The rear end of an underwater camera's barrel needs a removable closure that also carries its connector.

- Barrel: 45 mm outside, 41 mm bore. Three M2 countersunk screws come in radially, 3 mm from its end, at 30, 150 and 270 degrees.
- Connector: M8 x 1 on the axis, sealed by its own O-ring on the outer face. Its thread is 8 mm long.
- Inside: a circuit board's face lies 13.4 mm from the barrel's end. Its plugs, and one turn of flat lead about 24 mm across, need room above it.
- Outside, nothing may exceed the barrel's diameter, because the camera slides into a close bore.
- Pressure: 25 m of water.
- 40 a year.

Water pushes the cap inward with 0.25 MPa x 1,320 mm² = 330 N. I let a 45 mm rim bear on the barrel's end, so the three small screws only keep the cap in place.

A 40.9 mm spigot, 9 mm long, goes into the bore. Its O-ring, of 1.5 mm cord, lies near the inner end. The groove leaves 1.15 mm for it, a squeeze of 23 per cent. The screws enter between the O-ring and the rim, so their holes are on the wet side and need no seals; their threads in the spigot are blind.

The rim is 4 mm thick. A pocket, 26 mm across and 5 mm deep, clears the board's plugs and the turn of lead, and leaves 8 mm of metal for the connector's thread.

I turn it from 6061-T6.

The part in OpenSCAD (millimetres):

```openscad
// Camera cap.
//
// z, the station, runs outward along the barrel's axis: the barrel's end is at z = 74, and the cap's outer face at z = 78.

$fn = 96;

PITCH = 0.4;  // M2
PLAY = 0.1;
CAMERA_D = 45;
CAMERA_END = 78;
CAP_THICK = 4;
CAP_SPIGOT = 9;
CAMERA_BORE = 41;
CAP_POCKET = [26, 5];
CAP_RING = 2.7;
CAP_GROOVE = [1.1, 2.1];  // O-ring groove
CAP_SCREWS = [for (a = [30, 150, 270]) [71, a]];  // station, angle
eps = 0.01;

r = (CAMERA_BORE - PLAY) / 2;
face = CAMERA_END - CAP_THICK;

module radial(r, z, angle)
    rotate([0, 0, angle]) translate([r, 0, z]) rotate([0, 90, 0]) children();

// The corners of an O-ring groove about z in a spigot of radius r.
function groove(r, z, depth, width) = [
    [r, z - width / 2],
    [r - depth, z - width / 2],
    [r - depth, z + width / 2],
    [r, z + width / 2]
];

module bore(d, depth)
    translate([0, 0, -depth]) cylinder(d = d, h = depth + eps);

module drilled(d, depth) {
    bore(d, depth);
    translate([0, 0, -depth - 0.3 * d]) cylinder(r1 = 0, r2 = d / 2, h = 0.3 * d);
}

// A blind thread, with its drill's run-out.
module tapped(d, depth) {
    bore(d, depth);
    drilled(d - PITCH, depth + 2 * PITCH);
}

module camera_cap() {
    spigot_chamfer = 0.5;
    rim_chamfer = 0.8;
    difference() {
        rotate_extrude() polygon(concat(
            [
                [0, face - CAP_SPIGOT],
                [r - spigot_chamfer, face - CAP_SPIGOT],
                [r, face - CAP_SPIGOT + spigot_chamfer]
            ],
            groove(r, face - CAP_SPIGOT + CAP_RING, CAP_GROOVE[0], CAP_GROOVE[1]),
            [
                [r, face],
                [CAMERA_D / 2, face],
                [CAMERA_D / 2, CAMERA_END - rim_chamfer],
                [CAMERA_D / 2 - rim_chamfer, CAMERA_END],
                [0, CAMERA_END]
            ]
        ));
        translate([0, 0, face - CAP_SPIGOT]) rotate([180, 0, 0]) {
            bore(CAP_POCKET[0], CAP_POCKET[1]);  // room for the plugs on the board, and a turn of lead
            bore(8, CAP_THICK + CAP_SPIGOT + eps);
        }
        for (s = CAP_SCREWS)
            radial(r, s[0], s[1]) tapped(2, 4.8);
    }
}

camera_cap();
```
